The four rotor arms of a camera drone meet at its centre, under a 3 mm main plate. This part clamps their roots from below. Datum: the centre between the motors, x across, y aft.

- Arms: 6 mm thick, running at 35 degrees to x from motors at (±226, ±201).
- Bolts through each root: M4 at (±36.0, ±67.9) and (±22.5, ±48.8), M3 at (±17.0, ±58.3).
- Load: 40 N upward at each motor.
- At the same level, battery shelves begin at x = ±51.5. A pod mount 28 mm wide stands forward of y = −75, another, 46 mm wide, aft of y = 92.
- From below, a driver must reach four M3 hexagon heads on a 30.5 mm square.
- Battery sockets and leads pass through a slot in the main plate, 19 × 56 mm, centred at y = 6.
- Outdoors, dry. 3,000 a year.

The plate works as one skin of a sandwich. At the outer M4 bolt an arm's moment is 40 × 232 = 9.3 N m. Over the 9 mm between the two plates' middles, that is 1,030 N in each.

One window, 42 × 70 mm, gives the driver its way to the four heads and clears the lead slot. The narrowest strips left are 12 mm wide, at its sides. All 1,030 N on one of them, 12 × 3 mm, is 29 MPa, so 3 mm of 5052-H32 is ample and resists weather bare.

Ears run out to x = ±48.5 to hold the arms as far out as the shelves allow, with 3 mm to spare. Both ends are notched back to y = ±73 in the middle. The front mount needs that; repeating it at the rear makes the plate fit either way round. The part is flat with plain holes, so it is laser-cut complete and tumbled.

The model, in FreeCAD:

```python
"""Lower plate. Root doubler under the arms; its window lets a driver reach the four M3 hexagon heads."""

import math

import FreeCAD as App
import Part
from FreeCAD import Vector

CORNERS = [(1, -1), (-1, -1), (-1, 1), (1, 1)]  # front left, front right, rear right, rear left
CLEAR_M3 = 3.4
CLEAR_M4 = 4.5
MOTOR_X, MOTOR_Y = 226, 201
PLATE_T = 3
ARM_ANGLE = 35
ARM_BOLTS = [(232, 0), (254, -8)]
ARM_SPACER = (253, 3)
BODY_W = 66
EAR_X, EAR_FROM, EAR_TO, WAIST_Y = 48.5, 57, 80, 40
LOWER_NOTCH = (16, 73)  # room for the front pod mount
LOWER_WINDOW = (42, 70)


def along_arm(s, t=0.0, sx=1, sy=1):
    """Airframe x and y of the point s along an arm and t toward its outer edge."""
    c, n = math.cos(math.radians(ARM_ANGLE)), math.sin(math.radians(ARM_ANGLE))
    return sx * (MOTOR_X - s * c - t * n), sy * (MOTOR_Y - s * n + t * c)


def both_halves(points):
    """An outline from its half at positive x, listed front to rear."""
    return points + [(-x, y) for x, y in reversed(points)]


def round_corners(plate, radius):
    """The plate with all its upright edges rounded."""
    edges = [e for e in plate.Edges if abs(e.CenterOfMass.z - PLATE_T / 2) < 1e-6]
    return plate.makeFillet(radius, edges)


ROOT_BOLTS = [along_arm(*bolt, *c) for c in CORNERS for bolt in ARM_BOLTS]
MID_SPACERS = [along_arm(*ARM_SPACER, *c) for c in CORNERS]

end = [(BODY_W / 2, WAIST_Y), (EAR_X, EAR_FROM), (EAR_X, EAR_TO), (LOWER_NOTCH[0] + 10, EAR_TO), LOWER_NOTCH]
outline = [Vector(x, y, 0) for x, y in both_halves([*[(x, -y) for x, y in reversed(end)], *end])]
plate = Part.Face(Part.makePolygon(outline + outline[:1])).extrude(Vector(0, 0, PLATE_T))
plate = round_corners(plate, 3)

window = Part.makeBox(*LOWER_WINDOW, PLATE_T, Vector(-LOWER_WINDOW[0] / 2, -LOWER_WINDOW[1] / 2, 0))
cuts = [round_corners(window, 8)]
cuts += [Part.makeCylinder(CLEAR_M4 / 2, PLATE_T + 2, Vector(x, y, -1)) for x, y in ROOT_BOLTS]
cuts += [Part.makeCylinder(CLEAR_M3 / 2, PLATE_T + 2, Vector(x, y, -1)) for x, y in MID_SPACERS]

result = plate.cut(cuts)
Part.show(result)
```
